- Hollow spindle of an air-driven rotary table, turned by two racks on opposite sides; 6,000 a year. Heights are from its foot.
- Racks: module 0.8, 20°, pitch lines 8 mm from the axis, centred 13 up, tips 8.1 wide. Each pushes with up to 254 N. The spindle is lowered into mesh from above.
- Foot: runs in a bearing of 12 bore and 5 width, free to float.
- Top: a pressed sleeve, bore 24, rests on a shoulder at 32; its lower part clears Ø26.
- The table is pulled down by six M4 screws at radius 8.75 and set by a Ø3 pin at radius 9.3, midway between two screws and in line with a tooth. Its hub is at 35, and must not touch.
- Torque 3.66 N·m. At an end stop both racks push the same way, and the foot's bearing takes up to 548 N.
- An 8 mm hose passes through.

The hose fixes the inside at Ø9, and the pitch lines give 20 teeth. That leaves a 2.5 mm rim under the roots and needs no profile shift. Root stress is 254 / (8 × 0.8 × 0.32) = 124 MPa. 42CrMo4 suits that: turned from bar, hobbed, teeth induction hardened, journals ground.

The face is 8 mm, with a 1 mm chamfer below it to lead the teeth into the racks.

The hob decides the shape above the teeth. A neck of Ø12.5 runs up to a head of Ø26 with a coned underside, which a 40 mm hob just clears. The neck is the weakest section: 3.66 N·m gives 13 MPa in shear, and at a stop 548 × 27 - 509 × 16.5 = 6,400 N·mm gives about 46 MPa in bending.

The top ends at 34.7, 0.3 short of the hub, so the screws clamp through the sleeve. They get 4.9 mm of thread under the countersink. The foot is 0.01 under its bearing's bore, so it can float.

CAD program (FreeCAD, mm):

```python
"""Pinion. Its foot stands on z = 0."""

import math
import FreeCAD as App
import Part
from FreeCAD import Vector

BORE_Z = 16
EDGE, LEAD = 0.3, 0.5  # broken edges and lead-ins
DRILL_POINT = 140
M4 = 4
PIN_D = 3
PIN_TIGHT = 2.98
PIN_DRILL, PIN_REAM_DEPTH, PIN_DRILL_DEPTH = 2.8, 3.4, 4
LOWER_BORE = 12
LOWER_W = 5
LOWER_Z = 3
CLAMP_GAP = 0.3  # from the top to the table's hub; 0.18 is left when the 7 mm bearing clamped between sleeve and table is at its narrowest, 6.88 (ISO 492)
FOOT_PLAY = 0.01
FOOT_FLOAT = 0.3
MODULE, TEETH, PRESSURE_ANGLE, BACKLASH = 0.8, 20, 20, 0.04
PITCH_R = MODULE * TEETH / 2
ADDENDUM, DEDENDUM = MODULE, 1.25 * MODULE
TOOTH_PITCH = math.pi * MODULE
GEAR_W, GEAR_LEAD = 8, 1  # the face, and under it a chamfer that leads the teeth into the racks
GEAR_NECK_D, GEAR_NECK_R, GEAR_COLLAR_D = 12.5, 0.5, 13.8
HEAD_Z, HEAD_CONE, HEAD_RIM_D, HEAD_SHOULDER_Z = 32.5, 2, 26, 35  # a hob of up to 40 mm runs out under this head
SLEEVE_BORE = 24
SLEEVE_TIGHT = 0.02
THROUGH_D = 9
HUB_Z = 38
TABLE_SCREWS = 6
TABLE_SCREW_R = 8.75
TABLE_SCREW_ANGLE = 30
TABLE_PIN_R = 9.3
FOOT_L = LOWER_W + FOOT_FLOAT
PINION_TOP = HUB_Z - CLAMP_GAP
GEAR_Z, GEAR_TOP = BORE_Z - GEAR_W / 2 - GEAR_LEAD, BORE_Z + GEAR_W / 2


def circle_of(radius, count, start=0):
    turns = [math.radians(start + 360 * k / count) for k in range(count)]
    return [(radius * math.cos(turn), radius * math.sin(turn)) for turn in turns]


HUB_SCREWS = circle_of(TABLE_SCREW_R, TABLE_SCREWS, TABLE_SCREW_ANGLE)


def turned(points):
    """A turned piece, from the (radius, z) points of its half section."""
    corners = [Vector(r, 0, z) for r, z in points]
    section = Part.Face(Part.makePolygon(corners + corners[:1]))
    return section.revolve(Vector(0, 0, 0), Vector(0, 0, 1), 360)


def drilled(d, depth, drill_d, drill_depth, sink_d):
    """A blind tapped or reamed hole under z = 0: countersink, finished length, the rest of the drilling and its point."""
    point = drill_d / 2 / math.tan(math.radians(DRILL_POINT / 2))
    return turned([(0, 0), (sink_d / 2, 0), (d / 2, (d - sink_d) / 2), (d / 2, -depth), (drill_d / 2, -depth),
                   (drill_d / 2, -drill_depth), (0, -drill_depth - point)])


def pin_hole(d):
    return drilled(d, PIN_REAM_DEPTH, PIN_DRILL, PIN_DRILL_DEPTH, PIN_D + 2 * EDGE)


def tooth_flank():
    """Points on one involute flank, from the base circle to the tip, of a tooth that points along +x."""
    base = PITCH_R * math.cos(math.radians(PRESSURE_ANGLE))
    involute = lambda radius: math.sqrt(max(radius ** 2 / base ** 2 - 1, 0)) - math.acos(min(base / radius, 1))
    half = (TOOTH_PITCH / 2 - BACKLASH) / (2 * PITCH_R) + involute(PITCH_R)
    radii = [base + (PITCH_R + ADDENDUM - base) * k / 5 for k in range(6)]
    return [Vector(radius * math.cos(half - involute(radius)), radius * math.sin(half - involute(radius)), 0) for radius in radii]


def spline(points):
    curve = Part.BSplineCurve()
    curve.interpolate(points)
    return curve.toShape()


gear_z, gear_top, head_z, shoulder_z, top = (z - LOWER_Z for z in (GEAR_Z, GEAR_TOP, HEAD_Z, HEAD_SHOULDER_Z, PINION_TOP))
bore, foot, head, rim = THROUGH_D / 2, (LOWER_BORE - FOOT_PLAY) / 2, (SLEEVE_BORE + SLEEVE_TIGHT) / 2, HEAD_RIM_D / 2
collar, tip, flank = GEAR_COLLAR_D / 2, PITCH_R + ADDENDUM, tooth_flank()

# One tooth and the root arc after it, counterclockwise
root = PITCH_R - DEDENDUM
root_angle = math.atan2(flank[0].y, flank[0].x)
gap_start, gap_middle, gap_end = (
    Vector(root * math.cos(turn), root * math.sin(turn), 0)
    for turn in (root_angle, math.pi / TEETH, 2 * math.pi / TEETH - root_angle))
lower_flank = [Vector(p.x, -p.y, 0) for p in flank]
tooth = [
    Part.LineSegment(Vector(gap_start.x, -gap_start.y, 0), lower_flank[0]).toShape(),
    spline(lower_flank),
    Part.Arc(lower_flank[-1], Vector(tip, 0, 0), flank[-1]).toShape(),
    spline(flank[::-1]),
    Part.LineSegment(flank[0], gap_start).toShape(),
    Part.Arc(gap_start, gap_middle, gap_end).toShape(),
]
outline = Part.Wire([edge.rotated(Vector(0, 0, 0), Vector(0, 0, 1), 360 * k / TEETH) for k in range(TEETH) for edge in tooth])
gear = Part.Face(outline).extrude(Vector(0, 0, gear_top - gear_z))
gear.translate(Vector(0, 0, gear_z))
# Lead-in of the teeth
gear = gear.cut(turned([(collar, gear_z), (2 * tip - collar, gear_z), (2 * tip - collar, gear_z + 2 * GEAR_LEAD)]))
# Foot, neck and head
body = turned([
    (0, 0), (foot - LEAD, 0), (foot, LEAD), (foot, FOOT_L), (collar, FOOT_L),
    (collar, gear_top), (GEAR_NECK_D / 2, gear_top), (GEAR_NECK_D / 2, head_z), (rim - HEAD_CONE, head_z), (rim, head_z + HEAD_CONE),
    (rim, shoulder_z), (head, shoulder_z), (head, top - EDGE), (head - EDGE, top), (0, top)])
pinion = body.fuse(gear).removeSplitter()
# Bore with its broken edges
pinion = pinion.cut(turned([
    (0, 0), (bore + EDGE, 0), (bore, EDGE), (bore, top - EDGE), (bore + EDGE, top), (0, top)]))
neck_edges = [e for e in pinion.Edges if isinstance(e.Curve, Part.Circle) and math.isclose(e.Curve.Radius, GEAR_NECK_D / 2)]
pinion = pinion.makeFillet(GEAR_NECK_R, neck_edges)

screw_hole = turned([(0, 0), (M4 / 2 + EDGE, 0), (M4 / 2, -EDGE), (M4 / 2, head_z - top), (0, head_z - top)])
for x, y in HUB_SCREWS:
    pinion = pinion.cut(screw_hole.translated(Vector(x, y, top)))
pinion = pinion.cut(pin_hole(PIN_TIGHT).translated(Vector(TABLE_PIN_R, 0, top)))

result = pinion
Part.show(result)
```
